- Covers the hip roll motor on a humanoid's right side, behind the bracket that carries it. It keeps fingers off and lets heat out.
- Datum: the roll axis; y backward, x toward the robot's middle, z up.
- Motor: 96 mm across, its back at y = 31.5, with a 17 mm spigot on the axis to y = 37.5. A cable leaves on the axis and swings as the leg rolls 110° in all.
- Bracket: 51.5 mm radius round the motor, up to y = −33. Below a line through x = 26, z = 72 that falls 25° outward, it runs on to y = −18.
- The bracket's foot is a 9 mm plate, tilted 25° and rounded at its upper end, to 37 mm radius at the back. Its back edge at y = 40 has M3 threads at x = 9.5, z = 95 and x = 28.5, z = 54.
- The thigh's yoke swings past, 62 mm from the axis.
- The foot is screwed to the hip pitch motor. As the leg pitches, foot and guard swing past that motor's ring in the pelvis, which lies 1 mm from the face by which the foot is screwed on.
- 200 a year; black.

The shape has to follow a round motor below and a tilted, rounded foot above, and only 200 are needed. I sinter it in PA12 and paint it; no mould has to open, so the two curves can meet freely.

It is a shell with 2 mm walls, 1.7 mm where the outer wall meets the foot's upper end. Beside the foot's rounded end, the hollow's front rounding has the same centre as the outer one, which keeps the side wall 2 mm thick up to the front rim. With the hollow's rounding 2 mm further forward, this wall would thin to 0.7 mm at the rim and chip. Outside it has the bracket's 51.5 mm radius, which leaves 1.5 mm of air round the motor and over 10 mm to the yoke. Its front rim follows the bracket's step with a gap of 0.4 mm.

The back wall lies at y = 40 to 42, 8.5 mm behind the motor. A 26 mm hole on the axis gives the cable room to swing. Round it are twelve radial slots, 5 mm wide and 22 long, which let warm air out.

Two countersunk M3 screws hold the back wall to the edge of the bracket's foot. Near that foot the wall is cut off blunt, as it would otherwise thin out to a feather edge that chips.

CAD program (FreeCAD, mm):

```python
"""Hip guard right."""

import math
import FreeCAD as App
import Part
from FreeCAD import Vector

LEG_X = 138
HIP_X, HIP_Z, HIP_CANT = 124, 942, 25  # output face of the hip pitch module
ROLL_Z = 845
SEAM = 0.4  # between guard and bracket
SUNK_HEAD = 2.24  # x d, ISO 10642
Y = Vector(0, 1, 0)
XZ = App.Placement(Vector(0, 0, 0), App.Rotation(Vector(1, 0, 0), 90))


def polar(radius, degrees):
    return radius * math.cos(math.radians(degrees)), radius * math.sin(math.radians(degrees))


def closed(arcs):
    """A face bounded by arcs (start, middle, end) or points, joined by straight lines."""
    edges = []
    for arc, following in zip(arcs, arcs[1:] + arcs[:1]):
        if len(arc) == 3:
            edges.append(Part.Arc(*arc).toShape())
        if (following[0] - arc[-1]).Length > 1e-6:
            edges.append(Part.LineSegment(arc[-1], following[0]).toShape())
    return Part.Face(Part.Wire(edges))


def outline(corners):
    """A polygon of corners (u, v) or (u, v, radius)."""
    points, arcs = [Vector(c[0], c[1], 0) for c in corners], []
    for k, (p, corner) in enumerate(zip(points, corners)):
        radius = corner[2] if len(corner) > 2 else 0
        if not radius:
            arcs.append((p,))
            continue
        a = (points[k - 1] - p).normalize()
        b = (points[(k + 1) % len(points)] - p).normalize()
        half = a.getAngle(b) / 2
        run = radius / math.tan(half)
        middle = p + (a + b).normalize() * (radius / math.sin(half) - radius)
        arcs.append((p + a * run, middle, p + b * run))
    return closed(arcs)


def oblong(u0, u1, v0, v1, radius=0):
    return outline([(u0, v0, radius), (u1, v0, radius), (u1, v1, radius), (u0, v1, radius)])


def belt(wheels):
    """The outline of a belt run anticlockwise round wheels (u, v, radius); a negative radius is a hollow, 0 a corner."""
    def normal(a, b):
        return math.atan2(b[1] - a[1], b[0] - a[0]) - math.acos((a[2] - b[2]) / math.dist(a[:2], b[:2]))
    arcs = []
    for k, (u, v, r) in enumerate(wheels):
        start, end = normal(wheels[k - 1], wheels[k]), normal(wheels[k], wheels[(k + 1) % len(wheels)])
        sweep_by = (end - start) % math.tau if r > 0 else -((start - end) % math.tau)
        arcs.append(tuple(Vector(u + r * math.cos(start + t * sweep_by), v + r * math.sin(start + t * sweep_by), 0)
                          for t in ((0, 0.5, 1) if r else (0,))))
    return closed(arcs)


def prism(face, z0, z1, placement):
    solid = face.translated(Vector(0, 0, z0)).extrude(Vector(0, 0, z1 - z0))
    return solid.transformed(placement.toMatrix())


def along_y(face, y0, y1):
    """Extrudes a sketch in x and z."""
    return prism(face, -y1, -y0, XZ)


YOKE_FACE = -62
YOKE_THICK = 12
HIP_RADIUS = 51.5
HIP_FOOT = App.Placement(Vector(HIP_X - LEG_X, 0, HIP_Z - ROLL_Z), App.Rotation(Y, 90 + HIP_CANT))
BRACKET_FRONT, BRACKET_WALL, BRACKET_BACK, FOOT_RADIUS = YOKE_FACE + YOKE_THICK + 1, -33, 40, 49
ROLL_CUFF_BACK, ROLL_CUFF_TOP, ROLL_CUFF_ROOT = -18, 27.5, 10.5  # y of the cuff's rim; where it meets the foot, under the pitch axis, and the radius there
HIP_GUARD_SCREWS = [HIP_FOOT.multVec(Vector(x, BRACKET_BACK + 2, 5)) for x in (0, 45)]


def at(x, z):
    """A point of the foot's frame, seen from the front."""
    p = HIP_FOOT.multVec(Vector(x, 0, z))
    return p.x, p.z


def hip_outline(inset=0):
    """Seen from the front: from the canted foot down to the roll barrel."""
    return belt([(0, 0, HIP_RADIUS - inset), (*polar(HIP_RADIUS + 15.5, 49), -15 - inset), (*at(-FOOT_RADIUS - 2, 9 - inset), 0), (*at(-FOOT_RADIUS - 2, inset), 0), (*at(62, inset), 0)])


def hip_plan(inset=0, back=BRACKET_BACK):
    """Seen along the pitch axis: round at the foot's upper end."""
    r = FOOT_RADIUS - inset
    front = BRACKET_FRONT + inset  # keeps both front roundings on one centre, so the wall doesn't thin toward the rim
    return outline([(-r, front, r - 0.5), (160, front), (160, back), (-r, back, r - 12)])


def roll_cuff_zone(grow=0):
    """Seen from the front: the part of the bracket that lies clear under the pitch screws."""
    top = ROLL_CUFF_TOP - grow
    return outline([at(0, -5), at(160, -5), at(160, 130), at(top, 130), (*at(top, 9), ROLL_CUFF_ROOT), at(0, 9)])


def clearance_holes(seats, d=3, hole=3.4, grip=2):
    """Countersunk through holes, driven from the back."""
    head = SUNK_HEAD * d
    tools = []
    for seat in seats:
        tools.append(Part.makeCylinder(hole / 2, grip + 0.6, seat - Y * (grip + 0.5), Y))
        tools.append(Part.makeCone(0.5, head / 2 + 0.5, head / 2, seat + Y * (0.5 - head / 2), Y))
    return tools


def make_hip_guard_left():
    room = along_y(hip_outline(2), BRACKET_WALL, BRACKET_BACK)
    room = room.common(prism(hip_plan(2), -5, 130, HIP_FOOT))
    room = room.fuse(prism(oblong(-60, 50.3, -60, BRACKET_BACK), -5, 9.3, HIP_FOOT)).removeSplitter()
    room = room.fuse(prism(oblong(-60, -18, 0, 60), -5, 9.3, HIP_FOOT)).removeSplitter()  # the back ends blunt, before it runs out to a feather

    guard = along_y(hip_outline(), BRACKET_WALL + SEAM, BRACKET_BACK + 2)
    guard = guard.common(prism(hip_plan(0, BRACKET_BACK + 2), -5, 130, HIP_FOOT))
    guard = guard.cut(room)
    guard = guard.cut(along_y(roll_cuff_zone(SEAM), BRACKET_WALL, ROLL_CUFF_BACK + SEAM))
    guard = guard.cut(Part.makeCylinder(13, BRACKET_BACK + 3, Vector(0, 0, 0), Y))
    vent = along_y(oblong(22, 44, -2.5, 2.5, 2.4), BRACKET_BACK - 1, BRACKET_BACK + 3)
    for angle in range(0, 360, 30):  # vents behind the roll motor
        guard = guard.cut(vent.rotated(Vector(0, 0, 0), Y, angle))
    for tool in clearance_holes(HIP_GUARD_SCREWS):
        guard = guard.cut(tool)
    return guard.removeSplitter()


piece = make_hip_guard_left()

result = piece.mirror(Vector(0, 0, 0), Vector(1, 0, 0))
Part.show(result)
```
